Across the nose of a toy off-road buggy runs a bar made from a cross axle, 4.8 mm over arms of 1.8 mm. On each side 16.1 mm of bare axle shows between a bush and an end fitting, 7.2 to 7.4 mm in diameter. Four equal pieces a side should cover it, so that the bar looks thick and evenly ribbed. They are threaded on from the end by a child, with under 35 N each, and must neither rattle nor spin. The only load is handling. With eight on each car, 400,000 are needed a year.

Four pieces in 16.1 mm allow 4.0 mm each. I make them 3.9 mm long, which leaves 0.5 mm over the row, so the last one still goes on when all four come out slightly long.

The body is 7.2 mm in diameter, close to its neighbours, with bevelled edges at both ends. Where two rings meet, the bevels form a groove, and the row reads as ribs. Near one end a narrow lip rises to 7.4 mm.

The cross hole stops rattle and spin: 4.74 mm one way on a 4.8 mm axle, 4.9 mm the other, so that two arms are pinched and the wall gives a little. ABS suits the visible surface. The ring lies with its axis in the mould's parting, which lets the lip and bevels come free, and a slide forms the hole.

CAD program (CadQuery, mm):

```python
"""Ring."""

import cadquery as cq

WIDE, THIN = 7.4, 3.9
CROSS_TIGHT, CROSS_FREE, CROSS_ARM = 4.74, 4.9, 1.88


def cross_bore(long):
    """A cross hole along X: it grips along Z."""
    free = (
        cq.Workplane("YZ")
        .circle(CROSS_FREE / 2)
        .extrude(long / 2, both=True)
        .intersect(cq.Workplane("XY").box(2 * long, 2 * CROSS_FREE, CROSS_ARM))
    )
    tight = (
        cq.Workplane("YZ")
        .circle(CROSS_TIGHT / 2)
        .extrude(long / 2, both=True)
        .intersect(cq.Workplane("XY").box(2 * long, CROSS_ARM, 2 * CROSS_TIGHT))
    )
    return free.union(tight)


h, r = THIN / 2, WIDE / 2

result = (
    cq.Workplane("XZ")
    .polyline([
        (-h, 0),
        (-h, r - 0.35),
        (0.3 - h, r - 0.1),
        (h - 0.8, r - 0.1),
        (h - 0.6, r),
        (h - 0.3, r),
        (h, r - 0.35),
        (h, 0),
    ])
    .close()
    .revolve(360, (0, 0, 0), (1, 0, 0))
    .cut(cross_bore(THIN + 2))
)
```
